The nut at the top of a drone's propeller head is also its nose. Whoever changes a blade in a field takes it off and puts it back.

Datum: the top face of the plate that it clamps, on the rotor axis.

- The plate is 19.6 mm wide at the axis, with a 5.2 mm hole.
- A right-handed M5 × 0.8 stud with a nylon locking patch stands 6.15 mm above the plate.
- Tightened to 1 N m with a plain steel bar of just under 2.5 mm; no other tool is carried. The bar must not touch the stud.
- Speed up to 10,500 rpm, in either direction, so it must run true.
- Height above the plate: at most 16 mm.
- Outdoors in rain and dust, −15 to 40 °C.
- 12,000 a year.

At 1 N m an M5 thread clamps with at most about 1 / (0.2 × 0.005) = 1,000 N, and with less by what the nylon patch's drag takes of the torque. It is undone often, so the thread needs metal. I turn the part from 6061 aluminium bar. Base face, thread and outside come from one set-up, which keeps them concentric at 10,500 rpm. Black anodising protects it outdoors.

The base is 18 mm across and stays within the 19.6 mm plate. From there a smooth curve runs up to a 4.6 mm tip at 13 mm.

The thread is 8 mm deep, so the stud's 6.15 mm never reaches its end and the base always seats first. The cross hole for the bar is 2.5 mm, centred 9.4 mm up. Its lower edge is at 8.15 mm, 2 mm clear of the stud.

A drill would wander on the curved flank. A 3 mm spot face at each end of the cross hole gives it a flat start.

The part in build123d (millimetres):

```python
"""Spinner."""

import math
from build123d import *

SHAFT_D = 5
SPINNER_D, SPINNER_H, SPINNER_TIP_D, SPINNER_VENT, SPINNER_THREAD = 18, 13, 4.6, 2, 8
TOMMY_D, TOMMY_Z = 2.5, 9.4  # a bar through the cross hole tightens it to 1 N m
SPOT_D, SPOT_Y = 3, 4.2  # a spot face at each end of the cross hole, on which the drill starts


def tan(degrees):
    return math.tan(math.radians(degrees))


def at_y(y):
    """Sketch plane at y: x and z as drawn, extruding toward -y."""
    return Plane.XZ.offset(-y)


def flipped(shape, plane=Plane.YZ):
    return shape.mirror(plane)


def discs(d, places):
    with BuildSketch() as sketch, Locations(*places):
        Circle(d / 2)
    return sketch.sketch


def prism(plane, sketch, amount, draft):
    """The sketch drawn out from the plane, narrowing by the draft."""
    with BuildPart() as drawn:
        extrude(sketch, amount=abs(amount), taper=draft)
    return plane.location * (drawn.part if amount > 0 else flipped(drawn.part, Plane.XY))


def along_y(sketch, y0, y1, draft=0):
    return prism(at_y(y0), sketch, y0 - y1, draft)


SPINNER_OGIVE = [(SPINNER_D / 2, 0), (6.9, 7), (SPINNER_TIP_D / 2, SPINNER_H)]  # r, z
SPINNER_TAP_DRILL, SPINNER_BORE = 4.2, 9.4

with BuildPart() as spinner:
    with BuildSketch(Plane.XZ):
        with BuildLine():
            ThreePointArc(*SPINNER_OGIVE)
            cone = (SPINNER_TAP_DRILL - SPINNER_VENT) / 2 / tan(70)
            Polyline(SPINNER_OGIVE[-1], (SPINNER_VENT / 2, SPINNER_H), (SPINNER_VENT / 2, SPINNER_BORE + cone), (SPINNER_TAP_DRILL / 2, SPINNER_BORE), (SPINNER_TAP_DRILL / 2, SPINNER_THREAD),
                     (SHAFT_D / 2, SPINNER_THREAD), (SHAFT_D / 2, 0), SPINNER_OGIVE[0])  # M5
        make_face()
    revolve(axis=Axis.Z)
    with Locations(Plane.XZ.location * Pos(0, TOMMY_Z)):
        Hole(TOMMY_D / 2)
    for side in (-1, 1):
        add(along_y(discs(SPOT_D, [(0, TOMMY_Z)]), side * SPOT_Y, side * SPINNER_D / 2), mode=Mode.SUBTRACT)

result = spinner.part
```
